This part is the hub of a grapple jaw that swings between two fixed thrust faces on a 39.8 mm pin.

Datum: the jaw's middle plane.

- Two jaw plates, each 20 mm thick, have their inner faces 95 mm to either side. The hub joins them.
- The thrust faces stand 132.5 mm to either side. At each end a 2 mm shim and 0.5 mm of play are needed.
- Two bushes, 50.08 mm outside and 50 mm long, are pressed in from the ends and must stay there.
- The pin passes right through and brings the grease.
- Load: 74 kN across the pin, shared by the bushes.
- Swing 66 degrees, in mud and water.
- 200 a year.

Two separate bosses would do for the bushes, but one tube also ties the jaw plates together and keeps both seats on one axis. I make it from thick S355 tube, 75 mm outside, welded into both plates.

Its length follows from the thrust faces: 2 × (132.5 - 2 - 0.5) = 260 mm.

Each end has a seat 50 mm wide and 50 deep. Between the seats the bore is 45 mm, so each bush stops on a shoulder and the pin runs clear by 2.6 mm all round.

The middle of each bush lies 130 - 25 = 105 mm out, which is also the middle of each jaw plate. The 37 kN at each end thus go straight from bush to plate and don't bend the tube. Round the press fit the wall is 12.5 mm.

The seats are bored to size after welding, and 1 mm chamfers lead the bushes in.

The model, in FreeCAD:

```python
"""Pivot tube."""

import FreeCAD as App
import Part
from FreeCAD import Vector

LEAD_IN = 1
BUSH_SEAT = 50
BUSH_L = 50
EYE_D = 75
THRUST_T, SHIM_T, END_PLAY = 2.5, 2, 0.5
BODY_Y = 135
PIVOT_TUBE_L = 2 * (BODY_Y - THRUST_T - SHIM_T - END_PLAY)
BUSH_STOP = 45

half = PIVOT_TUBE_L / 2

# Outside and inside of the turned shape as (radius, z), with their chamfers.
outside = [
    (EYE_D / 2 - LEAD_IN, -half),
    (EYE_D / 2, -half + LEAD_IN),
    (EYE_D / 2, half - LEAD_IN),
    (EYE_D / 2 - LEAD_IN, half),
]
inside = [
    (BUSH_SEAT / 2 + LEAD_IN, -half),
    (BUSH_SEAT / 2, -half + LEAD_IN),
    (BUSH_SEAT / 2, BUSH_L - half),
    (BUSH_STOP / 2, BUSH_L - half),
    (BUSH_STOP / 2, half - BUSH_L),
    (BUSH_SEAT / 2, half - BUSH_L),
    (BUSH_SEAT / 2, half - LEAD_IN),
    (BUSH_SEAT / 2 + LEAD_IN, half),
]

points = [Vector(r, 0, z) for r, z in outside + inside[::-1]]
half_section = Part.Face(Part.makePolygon(points + points[:1]))

result = half_section.revolve(Vector(0, 0, 0), Vector(0, 0, 1), 360)
Part.show(result)
```
